- Front end of a 400 W servo motor: bolts it to the machine and carries the front bearing. 30,000 a year.
- Datum: mounting face, z rearward, shaft axis in the centre.
- Machine: 60 mm square seat, 50 H7 bore for a 3 mm high spigot, M4 screws with 9 mm washers on a 70 mm circle at 45°.
- Bearing 15 x 35 x 11, front face at z = 4.4, held both ways against 140 N; 300 N radial.
- A retaining ring on the shaft sweeps 22 mm diameter from z = 3.4 to 4.4.
- Stator frame: front face at z = 20, bore 53 mm. The joint must keep out a hose jet.
- Coil ends reach forward to z = 19.7, out to radius 24.5.
- Four M3 screws at x ±14, y ±26 clamp the motor from the front; their heads, 5.5 x 3 mm, must stay behind the mounting face.

The shape is a plate with a bearing hub and a register behind it, wanted 30,000 times, so I die-cast it in A380 and machine the faces and holes that other pieces meet.

The 35 mm bearing seat has 3 mm of wall round it. A shoulder takes the pull forward, and a bore circlip in a 37 x 1.6 mm groove takes the push back. The shoulder is relieved to about 30 mm inside, which lets the shaft's ring turn freely.

The hub stops 1 mm short of the coil ends, and the hollow register clears them by 0.3 mm all round. An annular pocket between hub and outer wall keeps the casting from getting thick there, and six ribs, 1.8 mm thick, tie the two together across it.

The register is turned to 52.95 mm and grooved for a 1 mm O-ring. Notches 3.5 mm deep sink the M3 heads by half a millimetre. The 7 mm plate is spot-faced to 9.2 mm at the M4 holes, so the washers lie flat on the casting.

The part in CadQuery (millimetres):

```python
"""Flange."""

import math
import cadquery as cq

FLANGE, FLANGE_T, FLANGE_CORNER, FLANGE_BLEND = 60, 7, 3, 2.5
SPIGOT_D, SPIGOT_H = 50, 3
MOUNT_PCD, MOUNT_HOLE = 70, 4.5
SPOT_FACE_D, SPOT_FACE_AT = 9.2, FLANGE_T - 0.2  # seats for M4 heads and their washers
STOCK = 0.5
DRAFT = 1.5
LEAD_IN = 0.4
SLIP = 0.03
EDGE_BREAK = 0.3
M3_CLEAR = 3.4
FRAME_AT = 20
BODY_R, TIE_X, TIE_Y, TIE_CORNER = 29.5, 14, 26, 3.6
BODY_H = TIE_Y + TIE_CORNER
COLLAR_GROWTH = 0.2
NOTCH_W = 6
NOTCH_DEPTH = 3.5
FRONT_REGISTER_D = 53
REGISTER_L = 3.5
REGISTER_PLAY = 0.05
GROOVE_DEPTH = 0.78
GROOVE_W = 1.4
GROOVE_FROM = 0.8
DISH_D, DISH_AT, SEAL_SEAT_D, SEAL_SEAT_AT, PASSAGE_D = 44, -1.5, 28, 1.5, 16.5
HUB_D, HUB_AT, POCKET_D, POCKET_AT, RIBS, RIB_T, RIB_AT = 41, 18.7, 49.8, 4, 6, 1.8, 13
FRONT_BEARING, FRONT_BEARING_AT = (15, 35, 11, 21.4), 4.4  # 6202: bore, outside, width, inner ring
FRONT_SHOULDER_D, SHOULDER_RELIEF = 30, 1.4  # room for the shaft's circlip
BEARING_SHIM = (35 - SLIP, 25, 0.2)  # picked from 0.1 to 0.5 to take up the circlip's play; the bearing's own leaves under 0.2 of end float
COLLAR_AT = FRONT_BEARING_AT + FRONT_BEARING[2]
CIRCLIP_AT = COLLAR_AT + BEARING_SHIM[2]
CIRCLIP_D = 37
CIRCLIP_T = 1.5
CIRCLIP_SLOT = 1.6
CIRCLIP_SLOT_AT = CIRCLIP_AT + CIRCLIP_T - CIRCLIP_SLOT
TIE_SPOTS = [(sx * TIE_X, sy * TIE_Y) for sy in (1, -1) for sx in (1, -1)]


def polar(r, angle):
    return r * math.cos(math.radians(angle)), r * math.sin(math.radians(angle))


def lean(depth, angle=DRAFT):
    return depth * math.tan(math.radians(angle))


def figure(points):
    """A round piece from its closed half section (r, z); a third number rounds that corner."""
    sketch = cq.Sketch().polygon([p[:2] for p in (*points, points[0])])
    for x, y, radius in (p for p in points if len(p) > 2):
        sketch = sketch.vertices(cq.selectors.NearestToPointSelector((x, y, 0))).fillet(radius).reset()
    return cq.Workplane("XZ").placeSketch(sketch).revolve(360, (0, 0, 0), (0, 1, 0))


def bore_cut(profile):
    return figure([(0, profile[0][1]), *profile, (0, profile[-1][1])])


def outside_cut(profile):
    return figure([(FLANGE, profile[0][1]), *profile, (FLANGE, profile[-1][1])])


def body_section(z, half_w, half_h, corner, flat):
    """Round sides, joined by tangents to the corners of a flat top and bottom."""
    side = min(half_w, half_h)
    shift, high = half_w - side, half_h - corner
    normal = math.degrees(math.atan2(high, flat) - math.acos((side - corner) / math.hypot(flat, high)))
    end = shift + flat
    px, py = polar(side, normal)
    px += shift
    qx, qy = polar(corner, normal)
    qx, qy = end + qx, high + qy
    mx, my = polar(corner, (normal + 90) / 2)
    mx, my = end + mx, high + my
    return (
        cq.Workplane("XY", origin=(0, 0, z))
        .moveTo(px, -py)
        .threePointArc((half_w, 0), (px, py))
        .lineTo(qx, qy)
        .threePointArc((mx, my), (end, half_h))
        .lineTo(-end, half_h)
        .threePointArc((-mx, my), (-qx, qy))
        .lineTo(-px, py)
        .threePointArc((-half_w, 0), (-px, -py))
        .lineTo(-qx, -qy)
        .threePointArc((-mx, -my), (-end, -half_h))
        .lineTo(end, -half_h)
        .threePointArc((mx, -my), (qx, -qy))
        .close()
        .val()
    )


def register(d, z, length=REGISTER_L, play=REGISTER_PLAY):
    """Half section of a spigot that stands on a face at z, from the face to its tip."""
    r, tip = (d - play) / 2, z + length
    return [(r, z), (r, tip - LEAD_IN), (r - LEAD_IN, tip)]


def groove(d, z):
    """Half section of the O-ring groove in such a spigot."""
    r, a = d / 2 - GROOVE_DEPTH, z + GROOVE_FROM
    return [(r, a), (r, a + GROOVE_W)]


FLANGE_FRONT = [(SPIGOT_D / 2 - LEAD_IN, -SPIGOT_H), (SPIGOT_D / 2, LEAD_IN - SPIGOT_H), (SPIGOT_D / 2, 0)]
FLANGE_BACK = register(FRONT_REGISTER_D, FRAME_AT)
FLANGE_BORE = [(FRONT_BEARING[1] / 2 + LEAD_IN, HUB_AT), (FRONT_BEARING[1] / 2, HUB_AT - LEAD_IN), (FRONT_BEARING[1] / 2, FRONT_BEARING_AT),
               (PASSAGE_D / 2, FRONT_BEARING_AT), (PASSAGE_D / 2, SEAL_SEAT_AT - STOCK)]


def flange_casting():
    """As cast, with stock on mounting face, spigots and bearing seat."""
    tip, bore = FRAME_AT + REGISTER_L + STOCK, FRONT_BEARING[1] / 2 - LEAD_IN
    relief = FRONT_BEARING_AT - SHOULDER_RELIEF
    body = cq.Solid.makeLoft(
        [body_section(z, BODY_R + g, BODY_H + g, TIE_CORNER + g, TIE_X) for z, g in ((FLANGE_T, COLLAR_GROWTH), (FRAME_AT + STOCK, 0))],
        True,
    )
    envelope = (
        cq.Workplane("XY", origin=(0, 0, -STOCK))
        .sketch().rect(FLANGE, FLANGE).vertices().fillet(FLANGE_CORNER).finalize()
        .extrude(tip, taper=0.9)
    )
    inside = bore_cut([  # from the dish through the bearing seat and over the hub
        (DISH_D / 2 + 0.4, -SPIGOT_H), (DISH_D / 2, DISH_AT, 0.8), (SEAL_SEAT_D / 2 + 0.3, DISH_AT, 0.5), (SEAL_SEAT_D / 2, SEAL_SEAT_AT, 0.8),
        (PASSAGE_D / 2 - 0.7, SEAL_SEAT_AT), (PASSAGE_D / 2 - STOCK, relief), (FRONT_SHOULDER_D / 2 - STOCK, relief, 0.5), (FRONT_SHOULDER_D / 2, FRONT_BEARING_AT + STOCK),
        (bore - lean(CIRCLIP_AT), FRONT_BEARING_AT + STOCK, 0.8), (bore, HUB_AT), (HUB_D / 2, HUB_AT), (HUB_D / 2 + lean(HUB_AT - POCKET_AT), POCKET_AT, 1),
        (POCKET_D / 2 - lean(tip - POCKET_AT), POCKET_AT, 1), (POCKET_D / 2, tip)])
    rib_h = RIB_AT - POCKET_AT + 1
    ribs = (
        cq.Workplane("XY", origin=(0, 0, RIB_AT - rib_h))
        .polarArray((HUB_D + POCKET_D) / 4, 0, 360, RIBS)
        .rect(POCKET_D / 2 - HUB_D / 2 + 2 + 2 * lean(rib_h), RIB_T + 2 * lean(rib_h))
        .extrude(rib_h, taper=DRAFT)
    )
    return (
        cq.Workplane("XY", origin=(0, 0, -STOCK))
        .rect(MOUNT_PCD, MOUNT_PCD)
        .extrude(FLANGE_T + STOCK)
        .union(body)
        .edges(cq.selectors.BoxSelector((-34, -34, FLANGE_T - 0.01), (34, 34, FLANGE_T + 0.01)))
        .fillet(FLANGE_BLEND)
        .intersect(envelope)
        .union(bore_cut([(SPIGOT_D / 2 + STOCK - lean(SPIGOT_H), -SPIGOT_H), (SPIGOT_D / 2 + STOCK, -STOCK)]))
        .union(bore_cut([(FRONT_REGISTER_D / 2 + STOCK, FRAME_AT + STOCK), (FRONT_REGISTER_D / 2 + STOCK - lean(REGISTER_L), tip)]))
        .cut(inside)
        .union(ribs)
    )


flange = (
    flange_casting()
    .cut(outside_cut(FLANGE_FRONT))
    .cut(outside_cut(FLANGE_BACK))
    .cut(outside_cut(groove(FRONT_REGISTER_D, FRAME_AT)))
    .cut(cq.Workplane("XY", origin=(0, 0, FRAME_AT + REGISTER_L)).circle(FLANGE).extrude(FLANGE_T))
    .cut(bore_cut(FLANGE_BORE))
    .cut(cq.Workplane("XY", origin=(0, 0, CIRCLIP_SLOT_AT)).circle(CIRCLIP_D / 2).extrude(CIRCLIP_SLOT))
    .cut(cq.Workplane("XY").polarArray(MOUNT_PCD / 2, 45, 360, 4).circle(MOUNT_HOLE / 2).extrude(FRAME_AT))
    .cut(cq.Workplane("XY").pushPoints(TIE_SPOTS).circle(M3_CLEAR / 2).extrude(FRAME_AT))
    .cut(
        cq.Workplane("XY", origin=(0, 0, SPOT_FACE_AT))
        .polarArray(MOUNT_PCD / 2, 45, 360, 4)
        .circle(SPOT_FACE_D / 2)
        .extrude(FRAME_AT)
    )
    .cut(  # notches for the heads of the tie screws
        cq.Workplane("XY")
        .pushPoints([(x, y + math.copysign(NOTCH_W / 2, y)) for x, y in TIE_SPOTS])
        .slot2D(2 * NOTCH_W, NOTCH_W, 90)
        .extrude(NOTCH_DEPTH)
    )
)
mounting_face = flange.faces("|Z").filter(lambda f: abs(f.Center().z) < SLIP).val()
flange = flange.newObject(mounting_face.outerWire().Edges()).chamfer(EDGE_BREAK)

result = flange
```
